Rolling element for a double-row bearing in conveyor drums. One bearing takes 38, so 760,000 are needed a year.

- It runs between an outer raceway, a sphere of 73 mm radius, and an inner raceway whose hollow profile also has a 73 mm radius. Along the line of contact the raceways are 17.54 mm apart, and 0.04 mm of total play is wanted.
- Its cage window is 14.55 mm long, with ends 8.3 degrees out of square to the roller; about 0.15 mm of end play is wanted. Tabs 17.3 mm apart must hold it in.
- A guide ring's flank stands 7.5 mm from the roller's centre along its axis. Thrust moves the roller an estimated 0.21 mm that way, and it must not touch.
- Worst load: 25 kN radial and 10 kN thrust on one row of 19 at 8.3 degrees, or 6.3 kN on one roller.
- Grease lubrication, shaft speed 2,400 rpm.
- All rollers in a bearing must share the load.

At 760,000 a year the blank is cold headed from wire, which makes almost no chips. It is then tumbled, hardened and ground.

The raceway gap less 0.04 mm gives a diameter of 17.5 mm, which the 17.3 mm tabs can hold. The barrel is symmetric, with a profile radius of 71 mm against the raceways' 73 mm. This opens about 8 µm at the ends of the contact, so pressure falls off there and doesn't peak at the edge.

The load of 6.3 kN over some 12.6 mm of contact is 500 N/mm, which means more than 1,500 MPa at the inner raceway. That calls for 100Cr6 bearing steel at 61 HRC with a superfinished barrel.

A length of 14.2 mm leaves the wanted end play in the slanting window and 0.4 mm to the guide ring at mid-end. The ends are flat, with 0.8 mm corners that suit heading. Diameters are ground to ±3 µm and sorted into 2 µm groups, one group to a bearing, so that the rollers share the load.

The part in CadQuery (millimetres):

```python
"""Roller."""

from math import sqrt
import cadquery as cq

ROLLER_D, ROLLER_L, ROLLER_CORNER = 17.5, 14.2, 0.8
ROLLER_CROWN = 71  # profile radius, 0.97 of the raceways'


def barrel(z):
    """Radius of a roller."""
    return ROLLER_D / 2 - ROLLER_CROWN + sqrt(ROLLER_CROWN**2 - z**2)


h = ROLLER_L / 2

# Ends of the corner arcs: on the flat end face and on the crowned side
inner = ROLLER_CROWN - ROLLER_CORNER
flat_r = ROLLER_D / 2 - ROLLER_CROWN + sqrt(inner**2 - (h - ROLLER_CORNER) ** 2)
side_z = (h - ROLLER_CORNER) * ROLLER_CROWN / inner

result = (
    cq.Workplane("XZ")
    .moveTo(0, -h)
    .lineTo(flat_r, -h)
    .tangentArcPoint((barrel(side_z), -side_z), relative=False)
    .threePointArc((ROLLER_D / 2, 0), (barrel(side_z), side_z))
    .tangentArcPoint((flat_r, h), relative=False)
    .lineTo(0, h)
    .close()
    .revolve(360, (0, 0, 0), (0, 1, 0))
)
```
